This is the drive-side frame of a floor conveyor for board stacks. Heights are from the floor, lengths from the conveyor's middle; the overall length is 2,360 mm.

- Nine fixed axles, 269.9 mm apart about the middle and 125 mm high, end on the inner face. Each takes an M10 screw and brings 1,450 N.
- Four tie rods, also M10, are at −480, −250, 435 and 665 mm, 55 mm high.
- Supports 15 mm high stand under the ties and at −1,010, 190 and 1,010 mm.
- Outside, chain guards need M6 threads at −1,100, −410, 140 and 1,100 mm, 158 mm high.
- A socket at −950 mm, 58 mm high, needs a 32 mm opening, M5 threads 35 mm to each side and one 33 mm above. Its cable enters through 20 mm at −780 mm, 52 mm high. The upper thread takes the frame's earth lead, whose 10 mm ring terminal must bear on bare metal.
- A motor plate is welded on outside, from −230 to −40 mm.

Sixty a year.

Everything hangs on one upright face, so I use an angle bent from 6 mm S235. All plain openings are laser-cut; the small threads are drilled and tapped, and masked when the frame is painted after welding. So is a 12 mm circle of the outer face round the earth thread.

The web runs from 15 to 175 mm high, which leaves 14 mm of metal above the guards' threads. A 60 mm flange turns inward at the bottom. It rests on the supports and stiffens the long edge.

The longest gap between supports is 530 mm, with two axles in it. The moment there is about 213 N·m. The web alone, 6 × 160 mm, has a section modulus of 25,600 mm³, so it sees some 8 MPa.

The thickness also suits the threads: 6 mm gives six turns of M6 and seven of M5, so guards and socket need no nuts behind the web. Axles and ties get plain 11 mm holes.

The model, in FreeCAD:

```python
"""Stack right side."""

import math

import FreeCAD as App
import Part
from FreeCAD import Vector

SOCKET_PITCH = 70
SOCKET_HOLE = 32
EARTH_SCREW = 33
SOCKET_SCREWS = [(-SOCKET_PITCH / 2, 0), (SOCKET_PITCH / 2, 0), (0, EARTH_SCREW)]
CHAIN_10B = (15.875, 10.16, 9.65, 14.7, 16)
STACK_L = 2360
STACK_T = 6
STACK_PAD_T = 15
STACK_PITCH = 17 * CHAIN_10B[0]
STACK_Z = 125
STACK_ROLLERS = [k * STACK_PITCH for k in range(-4, 5)]
STACK_TIES = (-480, -250, 435, 665)
STACK_TIE_Z = 55
CHAIN_GUARDS = {"Front": (-STACK_L / 2, -330), "Rear": (60, STACK_L / 2)}
CHAIN_GUARD_SCREW = (80, 158)
STACK_SOCKET, STACK_INLET, INLET_HOLE = (-950, 58), (-780, 52), 20  # the motor's cable passes the side frame, to the back of the socket
CLEAR = {4: 4.5, 5: 5.5, 6: 6.6, 8: 9, 10: 11, 12: 13.5, 14: 15.5, 16: 17.5}  # ISO 273 medium
BEND = 1.5  # inside radius of every bend, in sheet thicknesses
EX, EY = Vector(1, 0, 0), Vector(0, 1, 0)


def holes(d, depth, points, way):
    """A cylinder from each point along the way."""
    return [Part.makeCylinder(d / 2, depth, Vector(*p), way) for p in points]


def bent(width, bottom, top, t, y):
    """The section of the folded sheet, with its outer faces at x = 0 and z = bottom."""
    inner, outer = BEND * t, (BEND + 1) * t
    cx, cz = -outer, bottom + outer
    c = math.sqrt(0.5)

    def line(a, b):
        return Part.LineSegment(Vector(a[0], y, a[1]), Vector(b[0], y, b[1])).toShape()

    def bend(r):
        return Part.Arc(
            Vector(cx, y, cz - r),
            Vector(cx + r * c, y, cz - r * c),
            Vector(cx + r, y, cz),
        ).toShape()

    edges = [
        line((-width, bottom), (cx, bottom)),
        bend(outer),
        line((0, cz), (0, top)),
        line((0, top), (-t, top)),
        line((-t, top), (-t, cz)),
        bend(inner),
        line((cx, bottom + t), (-width, bottom + t)),
        line((-width, bottom + t), (-width, bottom)),
    ]
    return Part.Face(Part.Wire(edges))


top = 175

frame = bent(60, STACK_PAD_T, top, STACK_T, -STACK_L / 2).extrude(EY * STACK_L)

cuts = holes(CLEAR[10], STACK_T, [(0, y, STACK_Z) for y in STACK_ROLLERS] + [(0, y, STACK_TIE_Z) for y in STACK_TIES], -EX)
inset, z = CHAIN_GUARD_SCREW
cuts += holes(6, STACK_T, [(0, y, z) for a, b in CHAIN_GUARDS.values() for y in (a + inset, b - inset)], -EX)
cuts += holes(5, STACK_T, [(0, STACK_SOCKET[0] + u, STACK_SOCKET[1] + v) for u, v in SOCKET_SCREWS], -EX)
cuts += holes(SOCKET_HOLE, STACK_T, [(0, *STACK_SOCKET)], -EX)
cuts += holes(INLET_HOLE, STACK_T, [(0, *STACK_INLET)], -EX)

result = frame.cut(cuts)
Part.show(result)
```
